The rear cross bar of a lifting deck sinks into the top of a robot's hull. This part forms the recess, keeps dirt off the electronics below, and carries the edges of two covers. Datum: the lowered bar's front face and underside.

- Bar: 12 mm thick; rises 42 mm.
- A finger must not be crushed under or behind it: 25 mm free there.
- Service panel in front: rear edge 28 mm ahead, seat 27 mm up, M4 screws 35 mm ahead and 215 mm each side of the middle.
- Console behind: front edge 42 mm back, seat 27 mm up, M4 screws 49 mm back and 227 mm each side.
- Support: an electronics tray 33 mm below the datum, with M4 fixing points 24 mm back, 68 and 146 mm each side.
- Hull walls: 484 mm apart inside.
- Electronics on the tray: their ports end 27 mm ahead of the datum and 28 mm below it; cables up to 5 mm thick run back from them under the recess.
- Rubber edge strip: 5 mm high, bonded on top of this part from 4.5 to 27.5 mm ahead.
- Low mass is wanted. 300 a year.

One folded sheet can be recess, dirt cover and both cover seats at once. The section is a channel with a flange on each side, four bends in all, and the last needs a gooseneck punch to clear the opposite wall. I chose 2 mm 5052 aluminium, which is light and folds without cracking.

The floor lies 25 mm under the lowered bar and the rear wall 26 mm behind it. The front wall passes the bar at 3 mm. Opening that gap to 25 mm would put the wall's far face 27 mm ahead, right against the electronics' ports, with no way out for their cables. So that gap is too narrow for the finger rule and needs a guard in the controls.

The sheet is 483 mm wide, half a millimetre clear of each wall. Four pressed-in M4 nuts in the flanges take the cover screws, since 2 mm is too thin for threads. Four 4.5 mm holes in the floor take screws into 6 mm spacers on the tray.

The part in FreeCAD (millimetres):

```python
"""Trough. The channel in which the deck's rear bar lies.

x runs to the robot's right, y forward, z up from the ground. The brief's datum lies at y = -434, z = 188.
"""

import math

import FreeCAD as App
import Part
from FreeCAD import Vector

SIDES = (-1, 1)
CLEAR = {3: 3.4, 4: 4.5, 5: 5.5, 6: 6.6, 8: 9, 10: 11}
CLINCH = {4: 5.4, 5: 6.4, 6: 8.7, 8: 10.5}  # holes for self-clinching nuts
FRAME_T = 4
WALL_IN = 242
COVER_SEAT = 215
WEB_SCREWS = (68, 146)
WEB_SCREW_Y = 12
TROUGH_Y, TROUGH_T = (-429, -474), 2
COVER_BAR_Y = -156
ROCKER_Y = -378
ROCKER_GAP = 88
REAR_BAR_Z = 188
FINGER_GAP = 25
TROUGH_Z = REAR_BAR_Z - FINGER_GAP - TROUGH_T  # the lowered bar leaves a finger its room, ISO 13854
TOP_X = WALL_IN - 0.5
TOP_REAR = -406
SERVICE_SCREWS = [(-195, COVER_BAR_Y), (195, COVER_BAR_Y), (-215, -399), (215, -399)]
CONSOLE_FRONT = -476
CONSOLE_SCREWS = [(-227, -483), (227, -483)]
X = Vector(1, 0, 0)
Z = Vector(0, 0, 1)


def outline(corners):
    """A closed outline through corners (point, radius); radius 0 leaves a corner sharp."""
    edges, ends = [], []
    for i, (point, radius) in enumerate(corners):
        if not radius:
            ends.append((point, point))
            continue
        back = (corners[i - 1][0] - point).normalize()
        ahead = (corners[(i + 1) % len(corners)][0] - point).normalize()
        angle = back.getAngle(ahead) / 2
        start = point + back * (radius / math.tan(angle))
        end = point + ahead * (radius / math.tan(angle))
        middle = point + (back + ahead).normalize() * (radius / math.sin(angle) - radius)
        ends.append((start, end, middle))
    for i, corner in enumerate(ends):
        edges.append(Part.LineSegment(ends[i - 1][1], corner[0]).toShape())
        if len(corner) == 3:
            edges.append(Part.Arc(corner[0], corner[2], corner[1]).toShape())
    return Part.Face(Part.Wire(edges))


def folded(middle, thickness, radius):
    """The section of a folded sheet, from the line through its middle and the inside radius of its bends."""
    points = [Vector(-TOP_X, y, z) for y, z in middle]
    ways = [(b - a).normalize() for a, b in zip(points, points[1:])]
    skins = {1: [], -1: []}
    for point, before, after in zip(points, [ways[0], *ways], [*ways, ways[-1]]):
        mitre = X.cross(before + after) * (1 / (1 + before.dot(after)))
        turn = before.cross(after).x
        for side, skin in skins.items():
            corner = point + mitre * (side * thickness / 2)
            bend = radius + thickness * (turn * side < 0) if abs(turn) > 1e-6 else 0
            skin.append((corner, bend))
    return outline(skins[1] + skins[-1][::-1])


def holes(points, facing, diameter, depth):
    """Holes into a face that looks along facing."""
    return [Part.makeCylinder(diameter / 2, depth, Vector(*p), facing * -1) for p in points]


half, seat = TROUGH_T / 2, COVER_SEAT - TROUGH_T / 2
front, rear, floor = TROUGH_Y[0] - half, TROUGH_Y[1] + half, TROUGH_Z + half
section = folded([(TOP_REAR + 16, seat), (front, seat), (front, floor), (rear, floor), (rear, seat), (CONSOLE_FRONT - 16, seat)], TROUGH_T, TROUGH_T)
trough = section.extrude(X * (2 * TOP_X))
trough = trough.cut(holes([(s * x, ROCKER_Y - ROCKER_GAP - FRAME_T + WEB_SCREW_Y, TROUGH_Z + TROUGH_T) for s in SIDES for x in WEB_SCREWS], Z, CLEAR[4], TROUGH_T))
trough = trough.cut(holes([(x, y, COVER_SEAT) for x, y in SERVICE_SCREWS[2:] + CONSOLE_SCREWS], Z, CLINCH[4], TROUGH_T))

result = trough
Part.show(result)
```
